In a drone's direct-drive motor, this shaft joins the turning bell to two bearings in the fixed base. Datum: the base's underside, heights upward, mm.
- Bearings: bore 3, at 0 to 3 and 17 to 20. Their inner rings turn with the shaft.
- Bell: sits on the upper bearing at 20. Its blind bore, 2.98 across, ends at 29 and must grip the shaft for good.
- Underneath: a 0.3 shim and a DIN 6799 clip, size 2.3 and 0.6 thick, hold the rotor in. The clip goes on from the side, below the base.
- Room below: 2.5.
- Load: 5.7 N upward pull at up to 8,500 rpm. Drive torque goes straight from bell to propeller.
- Air with some dust blows through.
- 120,000 a year.

The shaft carries no drive torque, so fit matters more than strength. It is a plain 3 mm pin, 30.6 mm long, turned from 420 stainless bar, hardened, and ground to size for the bearings. Stainless suits a motor that is open to outside air.

The top end fills 8.5 mm of the bell's bore with 0.02 mm of interference. The clip's groove lies just under the shim, 2.3 mm across and 0.65 wide, so the 0.6 mm clip slides in from the side. The pull gives 5.7 / 4.15 = 1.4 MPa there. Below the groove 0.9 mm of full diameter remains to hold the clip, and the shaft ends at -2.1, inside the room allowed.

Chamfers of 0.3 mm at both ends start it into the bearings and the bell. One diameter throughout lets it be ground without centres.

The model, in build123d:

```python
"""Motor shaft."""

from build123d import *

BEARING_BORE = 3
LOWER_BEARING_Z = 0
SHAFT_FOOT, SHAFT_TOP, CLIP_GROOVE_D, CLIP_THICK, SHIM_THICK = -2.1, 28.5, 2.3, 0.6, 0.3

r, groove = BEARING_BORE / 2, LOWER_BEARING_Z - SHIM_THICK
with BuildPart() as part:
    with BuildSketch(Plane.XZ):
        Polygon((0, SHAFT_FOOT), (r - 0.3, SHAFT_FOOT), (r, SHAFT_FOOT + 0.3), (r, groove - CLIP_THICK - 0.02), (CLIP_GROOVE_D / 2, groove - CLIP_THICK - 0.02), (CLIP_GROOVE_D / 2, groove + 0.03), (r, groove + 0.03),
                (r, SHAFT_TOP - 0.3), (r - 0.3, SHAFT_TOP), (0, SHAFT_TOP), align=None)
    revolve(axis=Axis.Z)

result = part.part
```
